A wearable cooler pumps heat with a 40 × 40 mm thermoelectric module, and we need the sink for its hot side. Datum: the module's centre, on the contact face.

It must shed about 21 W into air of 35 °C at no more than 1 K/W. A 40 mm square fan blows 15 m³/h along x. It draws this air from the sink through a round hole of 37 mm, centred at y 0, in a wall at x 25.4. Two M3 screws at x 0, y ±26 clamp the stack with 600 N and reach 5.4 mm beyond the contact face. Two more M3 screws, at (16, −26) and (−16, 26), hold the sink to the cooler's base and reach 6 mm beyond it. There is 36 mm of depth behind the module. Weight counts, since it is worn on the back. 100 units a year.

Fins must run along x, with the fan's air, and have one section throughout. A length sawn from finned 6063 profile gives that with no further shaping than four threads and a light milling cut over the contact face, which leaves the base 5 mm thick. As extruded, that face can be some 0.2 mm out of flat; the module's ceramic, clamped on it, needs it flat within about 0.03 mm. A milled block would waste most of its metal.

The sink is 50 mm long, 58 mm wide and 34 mm deep, which leaves 2 mm of the room. Thirteen fins, 1.2 mm thick and 29 mm high, offer 13 × 2 × 29 × 50 = 37,700 mm². With air along all of them I would expect about 0.9 K/W.

Behind a plain wall they would not all get that air. The fins end 0.4 mm from the fan's wall, which would cover the two outermost gaps on each side. The eight gaps before the hole have 8 × 2 × 29 × 50 = 23,200 mm², which by area alone makes 0.9 × 37,700 / 23,200 = 1.5 K/W. Faster air in them would win back a part, but the sink could not be counted on for 1 K/W. So I have asked the designer of the cooler's base, which carries the fan's wall, for a pocket in it. The wall is 6.6 mm thick, and the pocket is 4 mm deep in its face toward the fins, from y −27.5 to 27.5 and from z 5 to 33, through which the outer gaps reach the hole. Round the fan's screws the wall keeps its full thickness. The sink keeps its 50 mm. Cut 4 mm shorter instead, it would have 12 × 2 × 29 × 46 = 32,000 mm² and 0.9 × 37,700 / 32,000 = 1.06 K/W, and would leave a space open at the edges, where the fan draws air past the fins. With the pocket, all twelve gaps have 12 × 2 × 29 × 50 = 34,800 mm², so I expect about 0.9 × 37,700 / 34,800 = 0.98 K/W. 21 W then raises the sink by some 21 K, to 56 °C. This leaves little in hand and is to be tested, with the pocket in the wall. The wall does not have it yet, and until it does the sink cannot be counted on for 1 K/W, so no sinks are to be made before the pocket is settled.

The base is 5 mm thick: it spreads heat beyond the module and gives the M3 screws full threads. The gaps between fins are 3.5 mm wide, and one lies over each row of screws at 26 mm, so the tips come through without touching a fin.

CAD program (CadQuery, mm):

```python
"""Heat sink."""

import cadquery as cq

SINK, SINK_BASE, SINK_FINS, SINK_FIN_T = (50, 58, 34), 5, 13, 1.2  # 0.98 K/W with the pocket in the fan's wall: in air of 35 C the module pumps 10 W, 7 of them from the back
SINK_SCREWS = [(0, -26), (0, 26)]
SINK_POSTS = [(16, -26), (-16, 26)]

w, h, tall = SINK
sink = (
    cq.Workplane("XY")
    .rect(w, h)
    .pushPoints(SINK_SCREWS + SINK_POSTS)
    .circle(3 / 2)
    .extrude(SINK_BASE)
)
fins = (
    cq.Workplane("XY")
    .rarray(w, (h - SINK_FIN_T) / (SINK_FINS - 1), 1, SINK_FINS)
    .rect(w, SINK_FIN_T)
    .extrude(tall)
)

result = sink.union(fins)
```
